- Takes the clamping force of a long screw inside the cover of an ignition module.
- One end bears on a 2 mm stainless 304 lid, the other on a flat steel plate 74 mm away.
- An M4 screw runs through the middle, from the lid into the plate, tightened to about 2.5 kN.
- Room: 14 mm across, between the cover's wall and the module.
- The lid comes off with this piece on it, and the screw must then find its thread again.
- Engine vibration, damp air.
- 120 a year.

Without a spacer the screw would bow the thin lid inward. A piece of 8 × 1.5 mm tube, sawn to 74 mm, carries the force straight to the plate. Its section is 31 mm², so 2.5 kN gives 82 MPa, well under what 304 bears.

The 5 mm bore leaves the M4 screw half a millimetre all round, enough to slide through and still be guided to its thread. At 8 mm outside it keeps 3 mm free on every side of the room allowed. 304 matches the lid, to which it can be welded, and doesn't rust in damp air. The ends are cut square and need nothing more.

CAD program (CadQuery, mm):

```python
"""Igniter sleeve."""

import cadquery as cq

STRAP_T = 2
TUBE_T = 1.5
IGNITER_L = 76


def tube(d, wall, length):
    return cq.Workplane("XY").circle(d / 2).circle(d / 2 - wall).extrude(length)


result = tube(8, TUBE_T, IGNITER_L - STRAP_T)
```
